If the controller of a robot's slewing arm fails, something solid has to end the swing before the cable inside is overtwisted. Two such stops hang under the slew gear, one for each direction.

- Datum: the gear's axis and its flat underside.
- Place: an M8 thread 15 mm deep, 88 mm from the axis, on a flat rim that runs from 78 to 98 mm.
- What it hits: the straight edge of a fixed 10 mm plate, 82.5 mm from the axis, lying 8 to 18 mm below the gear.
- The thread starts 128° from the plate's centreline. Contact must come after 91° and before 96° of travel.
- Force at contact: 8 kN, from the motor's peak torque.
- Replaceable with a hex key; 40 a year.

A round stop needs no alignment on its screw, so this is a plain sleeve turned from aluminium bar, 20 mm across, with a 9 mm bore for the M8.

The diameter sets where the arm stops. Contact comes when the centre is 10 mm from the edge: cos θ = 72.5 / 88, so θ is 34.5° and the travel 128 − 34.5 = 93.5°, inside the window. Twenty millimetres also just fills the rim.

The length is 18 mm, so the whole 10 mm edge of the plate meets the sleeve. The blow acts 13 mm below the gear: 8 × 13 = 104 N m of tilting. A tight stainless M8 pulls with about 11.5 kN. At the sleeve's very edge, at a 9.7 mm radius, that would hold 112 N m, but aluminium that yields at about 275 MPa needs 42 mm² to bear it, which brings the lever down to 7.4 mm and the hold to 85 N m. So the sleeve tilts a little, until the stretched screw pulls with about 15 kN; it yields at 16.5 kN. The sleeve can also slip half a millimetre, until it bears on the screw, and may then bend it. After a hard hit both sleeve and screw should be changed.

CAD program (build123d, mm):

```python
"""Slew stop. The origin is on the sleeve's own axis, at the end that meets the gear; Z points down from the gear."""

from build123d import *

CLEAR = {3: 3.4, 4: 4.5, 5: 5.5, 6: 6.6, 8: 9, 10: 11, 12: 13.5}
LEAD_IN = 0.5
SLEW_STOP_H = 18


def outline(points):
    """A polygon; a third number rounds that corner."""
    with BuildSketch() as sketch:
        Polygon(*[p[:2] for p in points], align=None)
        for p in points:
            if len(p) > 2:
                fillet(sketch.vertices().sort_by_distance((*p[:2], 0))[0], p[2])
    return sketch.sketch


def lathe(points, mode=Mode.ADD, place=Location()):
    """Revolves a profile of (radius, z)."""
    revolve(place * (Plane.XZ * outline(points)), Axis.Z.located(place), mode=mode)


def stepped(z, steps, mode=Mode.ADD, edge=LEAD_IN):
    """A shaft or a bore from z upward in steps of (diameter, end), with a lead-in at both ends."""
    points = []
    for d, end in steps:
        points += [(d / 2, z), (d / 2, end)]
        z = end
    lead = -edge if mode == Mode.ADD else edge
    (r0, z0), (r1, z1) = points[0], points[-1]
    lathe([(0, z0), (r0 + lead, z0), (r0, z0 + edge), *points[1:-1], (r1, z1 - edge), (r1 + lead, z1), (0, z1)], mode)


inside = CLEAR[8]
outside = 20
length = SLEW_STOP_H

with BuildPart() as part:
    stepped(0, [(outside, length)], edge=0.3)
    stepped(0, [(inside, length)], Mode.SUBTRACT, edge=0.3)

result = part.part
```
